A robot's front wheel sits on a sprung slide in a hollow swing arm. Your part guides the slide near the arm's open end and stops it at both ends of its travel.

The arm is a channel 88 mm wide and 22 mm deep, closed by a 3 mm skin on one side. Two 16 mm rods run along it, 31 mm either side of the middle and 11 mm from the open side, in plain bushes 18 mm outside and 30 mm long. An M8 rod runs along the middle, 10 mm from the open side, through a 23 mm spring that pushes outward. Nuts on this rod, 13 mm across flats, must meet a stop after 10 mm of travel inward and 18 mm outward.

With the belt off, the spring drives the nut onto the outward stop with 870 N. The wheel's axle is 133 mm beyond your part and takes 740 N across the rods, parallel to the skin and 57 mm from the rods' plane, on the open side; other bushes sit 118 mm behind. Grit and water get in. 40 a year.

I fill the channel's width with one block, 87.8 x 30 x 22 mm, milled from 6061-T6. One piece keeps the two bush bores parallel, which a slide on two rods needs.

The bores are reamed to 18 mm and leave 2 mm of wall above and below, as much as a 22 mm channel allows. With the slide fully out, each bush bears 740 x 269 / 118 / 2 = 840 N parallel to the skin. The wheel's 57 mm offset also twists the slide and loads the rods square to the skin, one up and one down, with 740 x 57 / 62 = 680 N each. At the same lever that is at most 680 x 269 / 118 = 1550 N a bush. Together they make 1760 N, or 3.7 MPa on 16 x 30 mm, which a plain bush still bears.

A notch 24 mm wide leaves a bridge only 8 mm thick across the middle, with a 9 mm hole for the M8 rod. The nuts stop on either face of it. The notch lets the inner nuts and the spring's end run in, so the stroke costs no length in the arm.

As a beam over 24 mm, the bridge sees about 38 MPa at its hole under 870 N. Four M5 threads, between notch and bores, hold the block to the skin.

CAD program (FreeCAD, mm):

```python
"""Guide block."""

import FreeCAD as App
import Part
from FreeCAD import Vector


def corners(x, y, about=(0, 0)):
    return [(about[0] + a * x, about[1] + b * y) for a in (-1, 1) for b in (-1, 1)]


def row(count, pitch, middle=0):
    return [middle + (k - (count - 1) / 2) * pitch for k in range(count)]


SIDES = (-1, 1)
CLEAR = {3: 3.4, 4: 4.5, 5: 5.5, 6: 6.6, 8: 9}  # clearance holes, ISO 273
FLIPPER_T = 25
FLIPPER_SKIN = 3
BLOCK_L = 30
BLOCK_SCREWS = corners(8.5, 17)
BLOCK_T = FLIPPER_T - FLIPPER_SKIN
CHANNEL_W = 88
ROD_Y = 31
ROD_BUSH = 18
BLOCK_NOTCH = 24
BLOCK_BRIDGE = 8
STUD_Z = 10


def rod(d, points, start, end, axis="z"):
    """Cylinders along an axis; points hold the other two coordinates."""
    k = "xyz".index(axis)
    way = Vector(*(int(i == k) for i in range(3)))
    return [
        Part.makeCylinder(d / 2, abs(end - start), Vector(*p[:k], min(start, end), *p[k:]), way)
        for p in points
    ]


def block(xs, ys, zs):
    return Part.makeBox(*(abs(b - a) for a, b in (xs, ys, zs)), Vector(min(xs), min(ys), min(zs)))


ROD_HOLES = [(s * ROD_Y, BLOCK_T / 2) for s in SIDES]

piece = block((-BLOCK_L / 2, BLOCK_L / 2), (0.1 - CHANNEL_W / 2, CHANNEL_W / 2 - 0.1), (0, BLOCK_T))
piece = piece.cut(block((BLOCK_BRIDGE - BLOCK_L / 2, BLOCK_L), row(2, BLOCK_NOTCH), (0, BLOCK_T)))
piece = piece.cut(rod(ROD_BUSH, ROD_HOLES, -BLOCK_L, BLOCK_L, "x"))
piece = piece.cut(rod(CLEAR[8], [(0, STUD_Z)], -BLOCK_L, BLOCK_L, "x"))
piece = piece.cut(rod(5, BLOCK_SCREWS, 0, BLOCK_T))

result = piece.removeSplitter()
Part.show(result)
```
